Rear half of a bedside air pump's case. Datum: the middle of the seam; x right, y up, z to the front.

- The front half is 115 x 135 mm with 20 mm corners. Its screw posts end at (±42, ±54), z = 22; screws are 2.9 x 9.5 mm, from behind.
- Battery pack 68 x 37 x 19 mm, centre (0, 43.5), top z = 4.
- Pump in a 34 mm rubber sleeve along the x axis, x = -6 to 14.
- Two valves 26 x 15 x 13 mm from x = -6, at y = -32.5 and -49.5, tops z = 4.
- A plate at z = 6, arched over the sleeve, holds all these down, the pack and valves through 3 mm foam pads squeezed to 2 mm, with 2.9 mm screws at (±39.5, 41.5), (3, ±21.3), (3, -60.5).
- In the seam: 8 mm hexagonal air port, left, y = -41; 5 mm studs, both sides, y = 38. Both are fitted already plumbed or looped.
- Charging socket, 8 mm, right, y = 22, z = -7.5.
- The pump needs air, and the buzzer, in front of (31, -22), a way out for its sound. At most 25 mm behind the seam. 20,000 a year.

I make it a tray that nearly everything drops into from the front: ABS, injection moulded, 21 mm deep, with 2.4 mm walls and 1 degree of draft.

Crossed ribs rise from the floor and are notched to fit pack, sleeve and valves, with 0.15 mm of play round the pack and the valves. Five posts with 2.3 mm pilots stand up to z = 6 for the plate.

The front half's posts end 22 mm in front of the seam, far beyond a 9.5 mm screw put in from the back face. So four wells carry the screw heads forward to z = 19.6, and 7.1 mm of thread is left for the post.

The air port and the studs lie in openings that each half forms by its own share, so they are laid in with tube and loop attached. The air port's opening is a hexagon, so it cannot turn. A lip 2 mm high locates the front half and is left out above these openings. Ten slots of 2 x 18 mm let air through the back; four of them lie behind the buzzer.

CAD program (build123d, mm):

```python
"""Rear shell."""

from math import radians, tan
from build123d import *

DRAFT = 0.7
CASE_W = 115
CASE_H = 135
CASE_R = 20
CASE_REAR = 21
REAR_EDGE = 4.5
CASE_WALL, CASE_DRAFT, LIP_H, LIP_PLAY = 2.4, 1, 2, 0.15
CASE_SCREWS = [(x, y) for x in (-42, 42) for y in (-54, 54)]
WELL_TOP, WELL_D, WELL_WALL = 22, 6.2, 1.5
BOSS_D, PILOT_D, SCREW_CLEAR, CLAMP_PILOT = 6, 2.3, 3.2, 23.5
RIB_T, RIB_UP, NEST = 1.3, 2.8, 0.15
CLAMP_Z = 6
CLAMP_X = 3
CLAMP_Y = 41.5
PAD_T = 3
PAD_SQUEEZE = 1
PACK_L, PACK_W, PACK_T, PACK_Y = 68, 37, 19, 43.5  # two 18650 cells
HEAD_D = 30
MOUNT_FROM = -6
MOUNT_L = 20
MOUNT_T = 2
MOUNT_SCREW = 21.3
CLAMP_SCREWS = [(-39.5, CLAMP_Y), (39.5, CLAMP_Y), (CLAMP_X, MOUNT_SCREW), (CLAMP_X, -MOUNT_SCREW), (CLAMP_X, -60.5)]
VALVE_FROM = -6
VALVE_L = 26
VALVE_W = 15
VALVE_H = 13
PADDED_Z = CLAMP_Z - PAD_T + PAD_SQUEEZE  # the tops of the pack and the valves
VALVE_Y = {"Inlet": -32.5, "Outlet": -49.5}
SOCKET_Y = sum(VALVE_Y.values()) / 2
SOCKET_AF = 8
JACK_Y = 22
JACK_Z = -7.5
JACK_D = 8
STUD_Y = 38
STUD_D = 5
VENTS, VENT_W, VENT_L = [(-32 + 4 * k, -44) for k in range(6)] + [(25 + 4 * k, -22) for k in range(4)], 2, 18  # for the air, and behind the buzzer
UP = (Align.CENTER, Align.CENTER, Align.MIN)
ABOVE = (Align.CENTER, Align.MIN)
FLOOR = CASE_WALL - CASE_REAR
SIDE = CASE_W / 2


def cup(inset, depth, edge):
    """A shell's outside or room, from the seam toward +z."""
    with BuildPart() as body:
        with BuildSketch():
            RectangleRounded(CASE_W - 2 * inset, CASE_H - 2 * inset, CASE_R - inset)
        extrude(amount=depth - inset, taper=CASE_DRAFT)
        fillet(body.faces().sort_by(Axis.Z)[-1].edges(), edge - inset)
    return body.part


def seam_holes(lip):
    """The holes that the shells form between them; with lip, the room above them where the lip is left out."""
    with BuildPart() as holes:
        for way, y in ((-1, STUD_Y), (1, STUD_Y), (-1, SOCKET_Y)):
            with BuildSketch(Plane.YZ.offset(way * SIDE)):
                with Locations((y, 0)):
                    hole = Circle(STUD_D / 2 + NEST) if y == STUD_Y else RegularPolygon(SOCKET_AF / 2 + NEST, 6, major_radius=False)
                    if lip:
                        Rectangle(hole.bounding_box().size.X + 2, 2 * LIP_H, align=ABOVE)
            extrude(amount=CASE_WALL + 1, both=True)
    return holes.part


def jack_hole():
    return along_x(JACK_D + 2 * NEST, SIDE - CASE_WALL - 1, SIDE + 1, JACK_Y, JACK_Z)


def post(base, top, pilot, boss=BOSS_D, bore=PILOT_D):
    """A screw boss between two heights, with a pilot hole from its top that deep."""
    way, slope = (1 if top > base else -1), tan(radians(0.5))
    corners = [(0, base), (boss / 2 + slope * abs(top - base), base), (boss / 2, top), (bore / 2 + 0.4, top), (bore / 2, top - way * 0.5), (bore / 2 - slope * pilot, top - way * pilot), (0, top - way * pilot)]
    return Solid.revolve(Face(Wire.make_polygon([(r, 0, z) for r, z in corners])), 360, Axis.Z)


def well(wall):
    """The outside (with its wall) or the room of a case screw's well."""
    top, foot = WELL_TOP - (0 if wall else CASE_WALL), FLOOR - 0.5 if wall else -CASE_REAR
    return Solid.make_cone(WELL_D / 2 + wall + (top - foot) * tan(radians(DRAFT)), WELL_D / 2 + wall, top - foot, Plane.XY.offset(foot))


def nest(ribs, top, pocket):
    """Ribs on the rear shell's floor, as (x, y, length in x, length in y), notched for what lies on them."""
    with BuildPart() as cradle:
        for x, y, wide, long in ribs:
            with BuildSketch(Plane.XY.offset(FLOOR - 0.5)):
                with Locations((x, y)):
                    Rectangle(wide, long)
            extrude(amount=top - FLOOR + 0.5, taper=0.5)
        if pocket:
            add(pocket, mode=Mode.SUBTRACT)
        add(cup(CASE_WALL / 2, CASE_REAR, REAR_EDGE).mirror(Plane.XY), mode=Mode.INTERSECT)
    return cradle.part


def room(x0, x1, y, width, z):
    return Solid.make_box(x1 - x0 + 2 * NEST, width + 2 * NEST, CASE_REAR, Plane((x0 - NEST, y - width / 2 - NEST, z)))


def along_x(diameter, x0, x1, y=0, z=0):
    return Solid.make_cylinder(diameter / 2, x1 - x0, Plane((x0, y, z), z_dir=(1, 0, 0)))


pack, valve, mount = PADDED_Z - PACK_T, PADDED_Z - VALVE_H, HEAD_D + 2 * MOUNT_T
with BuildPart() as shell:
    add(cup(0, CASE_REAR, REAR_EDGE).mirror(Plane.XY))
    with BuildSketch():
        RectangleRounded(CASE_W - CASE_WALL - LIP_PLAY, CASE_H - CASE_WALL - LIP_PLAY, CASE_R - (CASE_WALL + LIP_PLAY) / 2)
    extrude(amount=LIP_H, taper=CASE_DRAFT)
    with BuildSketch():
        RectangleRounded(CASE_W - 2 * CASE_WALL, CASE_H - 2 * CASE_WALL, CASE_R - CASE_WALL)
    extrude(amount=LIP_H, mode=Mode.SUBTRACT)
    add(cup(CASE_WALL, CASE_REAR, REAR_EDGE).mirror(Plane.XY), mode=Mode.SUBTRACT)
    add(nest([(x, PACK_Y, RIB_T, PACK_W + 8) for x in (-22, 22)] + [(0, y, PACK_L + 7, RIB_T) for y in (CLAMP_Y - 9, CLAMP_Y)], pack + PACK_T / 2, room(-PACK_L / 2, PACK_L / 2, PACK_Y, PACK_W, pack)))
    add(nest([(MOUNT_FROM + x, 0, RIB_T, 22) for x in (3, MOUNT_L - 3)] + [(MOUNT_FROM + MOUNT_L / 2, 0, MOUNT_L + 6, RIB_T)], RIB_UP / 2 - mount / 2, along_x(mount, MOUNT_FROM - NEST, MOUNT_FROM + MOUNT_L + NEST)))
    add(nest([(VALVE_FROM + x, SOCKET_Y, RIB_T + 0.2, 2 * VALVE_W + 9) for x in (3, VALVE_L - 4)] + [(VALVE_FROM + VALVE_L / 2, y, VALVE_L + 6, RIB_T + 0.2) for y in VALVE_Y.values()], valve + RIB_UP,
             [room(VALVE_FROM, VALVE_FROM + VALVE_L, y, VALVE_W, valve) for y in VALVE_Y.values()]))
    add(nest([(CLAMP_X, CLAMP_SCREWS[-1][1] - BOSS_D / 2 - 1, RIB_T + 0.3, BOSS_D - 2)], -0.5, []))
    with Locations(*CLAMP_SCREWS):
        add(post(FLOOR - 0.5, CLAMP_Z, CLAMP_PILOT))
    with Locations(*CASE_SCREWS):
        add(well(WELL_WALL))
        add(well(0), mode=Mode.SUBTRACT)
        Cylinder(SCREW_CLEAR / 2, WELL_TOP, align=UP, mode=Mode.SUBTRACT)
    with BuildSketch(Plane.XY.offset(FLOOR)):
        with Locations(*VENTS):
            SlotOverall(VENT_L, VENT_W, rotation=90)
    extrude(amount=-CASE_WALL, mode=Mode.SUBTRACT)
    add([seam_holes(True), jack_hole()], mode=Mode.SUBTRACT)

result = shell.part
```
